- Meets a hydraulic buffer if a camera carriage overruns its track.
- It hangs under the end of the carriage's 8 mm chassis plate; the plate's upper side is open to tools.
- Buffer button: 25 mm in diameter with a 21 mm flat, centred 22 mm below the plate. Contact is at the plate's end.
- Force: 3300 N along the track, rarely.
- To one side, a fixed strip stands 18 mm from the button's centre line, its top 26 mm below the plate.
- The track's ties lie 56 mm below the plate.
- Outdoors; 24 a year.

A plain block is enough, as it only has to be struck. It is sawn from aluminium bar, 30 mm wide, 60 mm long and 36 mm high, then drilled and tapped.

The 30 × 36 mm face takes the whole 25 mm button, with 2.5 mm to spare at each side and 1.5 mm below. Its side passes the fixed strip with 3 mm of clearance, so it can't be much wider. Contact pressure is 3300 N over the flat's 346 mm², about 10 N/mm².

The blow lands 22 mm below the plate and tries to lever the block off. The 60 mm length spreads two M8 threads 30 mm apart, which limits the pull on the outer screw to about 1.5 kN. The threads are 19 mm deep, more than twice their diameter, as aluminium needs. Screws enter from above, so a bent block is changed without turning the carriage over.

CAD program (build123d, mm):

```python
"""Striker. Meets the buffer's button. z = 0 is its underside; its top, z = 36, lies against the chassis plate, and y runs along the track."""

from build123d import *

DOWN = (Align.CENTER, Align.CENTER, Align.MAX)
STRIKER, STRIKER_SCREWS = (30, 60, 36), (-15, 15)
PITCH = {3: 0.5, 4: 0.7, 5: 0.8, 6: 1, 8: 1.25, 10: 1.5, 12: 1.75}


def holes(places, d, depth):
    with Locations(*places):
        Cylinder(d / 2, depth, align=DOWN, mode=Mode.SUBTRACT)


def tapped(places, size, depth):
    """Blind metric threads, drilled three pitches deeper."""
    holes(places, size, depth)
    holes(places, size - PITCH[size], depth + 3 * PITCH[size])


def slab(size, at=(0, 0, 0), r=0, mode=Mode.ADD):
    """A block that stands on a point, with round upright corners if r is given."""
    with BuildSketch(Plane(origin=at), mode=Mode.PRIVATE) as plan:
        RectangleRounded(size[0], size[1], r) if r else Rectangle(size[0], size[1])
    extrude(plan.sketch, size[2], mode=mode)


with BuildPart() as striker:
    slab(STRIKER)
    tapped([(0, y, STRIKER[2]) for y in STRIKER_SCREWS], 8, 19)

result = striker.part
```
